- Up to six upright copper conductors stand on this part, which also holds their lower ends apart in a fault.
- Datum: section's left side x = 0, front y = 0, floor z = 0; the section is 762 mm wide.
- Each conductor is 40 mm wide in x and 110 mm deep in y, and ends at z 595. Centres: y 665; x 139, 239, 339, 455, 555 and 655.
- It is fixed to the rear faces (y 724) of two post flanges, x 0 to 52 and 710 to 762, by M8 screws at x 42 and 720, z 565.
- It goes in from behind, between frame flanges 702 mm apart.
- Weight: six conductors with their branches, 22 kg each, 1.3 kN in all.
- Fault: with six, each carries half of 143 kA peak, so 2 x 10⁻⁷ x 71,500²/0.1 = 10 kN/m. Half the 625 mm to the next brace makes 3.2 kN sideways.
- 600 V between neighbours; 50 mm creepage. Indoors, 1,000 a year.

The copper must stand on something that insulates at 600 V and still takes 3.2 kN sideways. Pultruded glass-fibre angle does both and comes as a length to be sawn, so I cut it to 700 mm and mill the rest. That length passes between the frame flanges with 1 mm to spare at each side.

The 12 mm plate has six pockets, 5 mm deep, with 0.2 mm of play round each conductor. The 7 mm left below carries the weight. In a fault a conductor's flat sides bear on about 75 x 5 mm of pocket wall: 3,200/375 = 8.5 MPa. Nearly 60 mm of plate stays between neighbouring pockets, more than the creepage asked.

The angle's 10 mm leg reaches 50 mm below the plate's top, behind the post flanges, and takes the two screws. At both ends the plate is cut back to 59 mm from the section's side, so it clears the flanges by 7 mm.

The model, in CadQuery:

```python
"""Riser foot. x and y are the section's; z = 0 is the plate's top, 600 mm above the floor."""

import cadquery as cq

WIDE = 762
CLEAR_M8 = 9
RAIL_FLANGE = 30
BUS_BACK = 724
BUS_FLANGE = 52
FLANGE_SCREW = 42
BREAKER_X, CASE_PITCH = 189, 316  # the conductors stand in two groups of three, one pitch apart
POLES = (-100, 0, 100)
RISER_U = 50
RISER_Y = 665
RISER_WIDE = 40
RISER_LEG = 50
RISER_GAP = 10
BRACES = (600, 1225, 1880)
BRACE = 12
BRACE_SCREW = 35
RISER_FOOT = BRACES[0] - 5
BRACE_FRONT, BRACE_BACK, BRACE_LEG = RISER_Y - 72, BUS_BACK + 10, 50
BRACE_SECTION = [(BRACE_FRONT, 0), (BRACE_FRONT, -BRACE), (BUS_BACK, -BRACE), (BUS_BACK, -BRACE_LEG), (BRACE_BACK, -BRACE_LEG), (BRACE_BACK, 0)]


def both(width, inset, others):
    """Places at the same distance from the two sides of a section."""
    return [(x, other) for x in (inset, width - inset) for other in others]


front, back, edge = BRACE_FRONT, BRACE_BACK, RAIL_FLANGE + 1
centres = [(BREAKER_X + k * CASE_PITCH + u + RISER_U, RISER_Y) for k in (0, 1) for u in POLES]

brace = cq.Workplane("YZ", origin=(edge, 0, 0)).polyline(BRACE_SECTION).close().extrude(WIDE - 2 * edge)

notches = (
    cq.Workplane("XY", origin=(0, 0, -BRACE))
    .pushPoints(both(WIDE, 0, [front]))
    .rect(2 * BUS_FLANGE + 14, 2 * (BUS_BACK - front))
    .extrude(BRACE)
    .edges("|Z")
    .fillet(6.5)
)

pockets = (
    cq.Workplane("XY", origin=(0, 0, RISER_FOOT - BRACES[0]))
    .pushPoints(centres)
    .rect(RISER_WIDE + 0.4, 2 * RISER_LEG + RISER_GAP + 0.4)
    .extrude(BRACES[0] - RISER_FOOT)
    .edges("|Z")
    .fillet(8)
)

screws = (
    cq.Workplane("XZ", origin=(0, back, 0))
    .pushPoints(both(WIDE, FLANGE_SCREW, [-BRACE_SCREW]))
    .circle(CLEAR_M8 / 2)
    .extrude(back - BUS_BACK)
)

result = brace.cut(notches).cut(pockets).cut(screws)
```
